- The last gear and the output shaft of a side brush on a floor robot: 150 rpm, 0.18 N m when jammed.
- Heights are above the floor, on the vertical brush axis.
- Driven by a nylon pinion: module 0.5, 10 teeth, shift +0.4, teeth from 26.0 to 30.6 mm, centre distance 17 mm.
- Runs in a nylon sleeve whose bore tapers from 7.31 mm at height 26 to 7.15 mm at 18.4. The sleeve's top carries the gear.
- Drives the brush hub: its square socket is 5.1 mm wide, from 17.4 down to 12 mm. A 2.2 mm tapping screw comes up through the hub and reaches 16.7 mm.
- Above, on the same axis, the 2 mm motor shaft ends at 29.8 mm and its pinion at 30.4 mm.
- Grit and hair from below. A felt washer, 1 mm thick with a 7.4 mm bore, lies round the journal between hub and sleeve, from 17.4 to 18.4 mm.
- Annual need: 200,000.

I make gear, journal and square as one acetal moulding. Acetal slides well on the nylon sleeve, so at 150 rpm no bush is needed.

The centre distance asks for 58 teeth, with a shift of -0.4 to match the pinion. The gear is 4 mm wide with a 1.8 mm web.

The journal tapers with the sleeve, from 7.12 to 6.94 mm, so the mould's draft costs nothing: the play stays at 0.19 mm over the whole length.

The square is 5 mm at its root. Jammed, it sees about 180/(0.208 x 4.9³) = 7 MPa. A pilot hole in its end takes the hub's screw.

A hollow 3.6 mm wide runs down from the gear's face. It keeps the journal from being a thick lump that would sink as it cools, and it clears the end of the motor shaft. Between hollow and pilot hole, 1.5 mm stays solid, so dirt can't pass up through the shaft. Round the journal, the felt washer holds it back.

CAD program (CadQuery, mm):

```python
"""Brush shaft. The side brush's last gear, with its journal and square."""

import math
import cadquery as cq

WALL = 2
THIN = 1.6
DRAFT = 0.6
LEAN = math.tan(math.radians(DRAFT))
SMALL_PILOT = 1.65
FLANGE_Z = 22
FLANGE_TOP = FLANGE_Z + WALL
BRUSH_WHEEL = (0.5, 58, -0.4)
BACKLASH = 0.09  # of the module, off each gear's teeth
BRUSH_SHAFT = 7.2
SQUARE = 5
BRUSH_HUB_Z = (8, 17.4)


def polar(radius, angle):
    return radius * math.cos(math.radians(angle)), radius * math.sin(math.radians(angle))


def tip_r(gear):
    return gear[0] * (gear[1] / 2 + 1 + gear[2])


def teeth(gear):
    """Involute spur teeth of 20 degrees, with one tooth on +x."""
    module, count, shift = gear
    pressure = math.radians(20)
    base, root, tip = module * count / 2 * math.cos(pressure), module * (count / 2 - 1.25 + shift), tip_r(gear)
    at_base = (math.pi / 2 + 2 * shift * math.tan(pressure) - BACKLASH) / count + math.tan(pressure) - pressure

    def flank(r, side, turn):
        roll = math.acos(min(base / r, 1))
        return polar(r, turn + side * math.degrees(at_base - math.tan(roll) + roll))

    middle = (root + tip) / 2
    sketch = cq.Workplane("XY").moveTo(*flank(root, -1, 0))
    for k in range(count):
        turn = 360 * k / count
        if k:
            sketch = sketch.lineTo(*flank(root, -1, turn))
        sketch = (
            sketch.threePointArc(flank(middle, -1, turn), flank(tip, -1, turn))
            .lineTo(*flank(tip, 1, turn))
            .threePointArc(flank(middle, 1, turn), flank(root, 1, turn))
        )
    return sketch.close()


def post(z0, z1, d):
    """A drafted round post or core that rises from z0 and is d across at z1."""
    height = abs(z1 - z0)
    way = cq.Vector(0, 0, math.copysign(1, z1 - z0))
    return cq.Workplane(obj=cq.Solid.makeCone(d / 2 + height * LEAN, d / 2, height, cq.Vector(0, 0, z0), way))


def core(mouth, end, d):
    """A drafted core that is d across at half its depth."""
    return post(mouth, end, d - abs(end - mouth) * LEAN)


def webbed(gear, width, hub_r, web=1.8):
    """A wheel with a rim, a thin web on its underside and a hub."""
    rim = tip_r(gear) - 2.25 * gear[0] - 1.4
    recess = (
        cq.Workplane("XZ")
        .polyline([(hub_r, web), (rim, web), (rim + 0.1, width), (hub_r - 0.1, width)])
        .close()
        .revolve(360, (0, 0, 0), (0, 1, 0))
    )
    return teeth(gear).extrude(width).cut(recess)


top, shoulder, tip = FLANGE_TOP + THIN + 0.4, BRUSH_HUB_Z[1], BRUSH_HUB_Z[0] + 4
wheel = webbed(BRUSH_WHEEL, 4, BRUSH_SHAFT / 2 + 0.4)
square = (
    cq.Workplane("XY")
    .workplane(offset=shoulder)
    .placeSketch(cq.Sketch().rect(SQUARE, SQUARE).vertices().fillet(0.6))
    .extrude(tip - shoulder, taper=DRAFT)
)
shaft = (
    wheel.translate((0, 0, top))
    .union(post(top, shoulder, BRUSH_SHAFT - 0.26))
    .union(square)
    .cut(post(top + 4, shoulder + 3, 3.6))
    .cut(core(tip, shoulder + 1.5, SMALL_PILOT))
)

result = shaft
```
